Needed: the side panel of a steel drawer cabinet under a desk, two a cabinet, 1,600 a year. Depths are from the cabinet's front plane, heights from the floor.

- It runs from 14 to 707 mm high. The back panel's inner face is at depth 540, and its lips lap the outside of the panel's last 16 mm.
- A floor pan (flanges 28 mm high) and a front rail (flange 60 mm high, at the top) are welded in, their front faces at depth 1.
- Slide posts are fixed inside, centred at depths 37 and 389. On one panel the front one is a track that starts at depth 5.
- Drawers and slides pass 20 mm in from the panel's inner face.
- Each drawer's 10 mm rubber bumper lands on the panel's front edge, 9.5 mm in from the inner face.
- Hands reach past this edge. Grey.

The front edge does most of the work: it stops the drawers, takes welds and must not cut hands. I fold it from the panel itself, 1 mm DC01 steel, laser cut and bent on the press brake.

The front lip is 18 mm wide overall. It ends 17 mm in from the inner face, which supports the whole bumper and leaves 3 mm to the slides. Beside the drawers its edge is hemmed back, so hands meet a fold. The hem is 3 mm thick and stays 2 mm clear of the track.

At the top and bottom 63 mm the lip is a single sheet, so that the front rail and floor pan lie flat behind it for spot welding. The bottom needs less than that, and 35 mm of plain edge stays bare above the floor pan, but equal ends let one part serve both sides, turned upside down. Hands reach those 35 mm beside the bottom drawer, where a square-cut edge 1 mm thick could cut them. So the flat blank is brushed on both faces before bending, until the lip's plain edges at both ends, and the hem's corners, are free of burrs and rounded to at least 0.3 mm.

The panel has no holes. Posts are spot welded on, and the track sits on welded studs, so the outside stays plain.

The model, in FreeCAD:

```python
"""Case side. The origin is on the inner face at the cabinet's front plane, at mid-height, 360.5 mm above the floor; depth runs toward -Y."""

import math

import FreeCAD as App
import Part
from FreeCAD import Vector

HEIGHT = 737
BOARD = 30
UNDER = HEIGHT - BOARD
CASE_D = 541
CASE_Z = 14
CASE_LIP = 18
SKIN = 1
RAIL_H = 60
POST_GAP = 3
INSIDE_D = CASE_D - 2 * SKIN
CASE_H = UNDER - CASE_Z
HEM = 8

tip = CASE_LIP - 2.5 * SKIN  # where the flat of the lip ends

# the inside radius is one thickness
z = -CASE_H / 2
bend = Vector(SKIN, -2 * SKIN, z)
diagonal = Vector(-math.sqrt(0.5), math.sqrt(0.5), 0)
outer_bend = Part.Arc(
    Vector(SKIN, 0, z),
    bend + diagonal * (2 * SKIN),
    Vector(-SKIN, -2 * SKIN, z),
).toShape()
side = Part.makePolygon([
    Vector(-SKIN, -2 * SKIN, z),
    Vector(-SKIN, -INSIDE_D, z),
    Vector(0, -INSIDE_D, z),
    Vector(0, -2 * SKIN, z),
])
inner_bend = Part.Arc(
    Vector(0, -2 * SKIN, z),
    bend + diagonal * SKIN,
    Vector(SKIN, -SKIN, z),
).toShape()
lip = Part.makePolygon([
    Vector(SKIN, -SKIN, z),
    Vector(tip, -SKIN, z),
    Vector(tip, 0, z),
    Vector(SKIN, 0, z),
])
profile = Part.Wire([outer_bend] + side.Edges + [inner_bend] + lip.Edges)
sheet = Part.Face(profile).extrude(Vector(0, 0, CASE_H))

# the lip is hemmed beside the drawers
# not drawn: its plain edges at both ends, and the hem's corners, are deburred and rounded to at least 0.3 mm before bending
hem_h = CASE_H - 2 * (RAIL_H + POST_GAP)
z = -hem_h / 2
outer_fold = Part.Arc(
    Vector(tip, 0, z),
    Vector(tip + 1.5 * SKIN, -1.5 * SKIN, z),
    Vector(tip, -3 * SKIN, z),
).toShape()
flap = Part.makePolygon([
    Vector(tip, -3 * SKIN, z),
    Vector(tip - HEM, -3 * SKIN, z),
    Vector(tip - HEM, -2 * SKIN, z),
    Vector(tip, -2 * SKIN, z),
])
inner_fold = Part.Arc(
    Vector(tip, -2 * SKIN, z),
    Vector(tip + 0.5 * SKIN, -1.5 * SKIN, z),
    Vector(tip, -SKIN, z),
).toShape()
joint = Part.makeLine(Vector(tip, -SKIN, z), Vector(tip, 0, z))
profile = Part.Wire([outer_fold] + flap.Edges + [inner_fold, joint])
hem = Part.Face(profile).extrude(Vector(0, 0, hem_h))

result = sheet.fuse(hem)
Part.show(result)
```
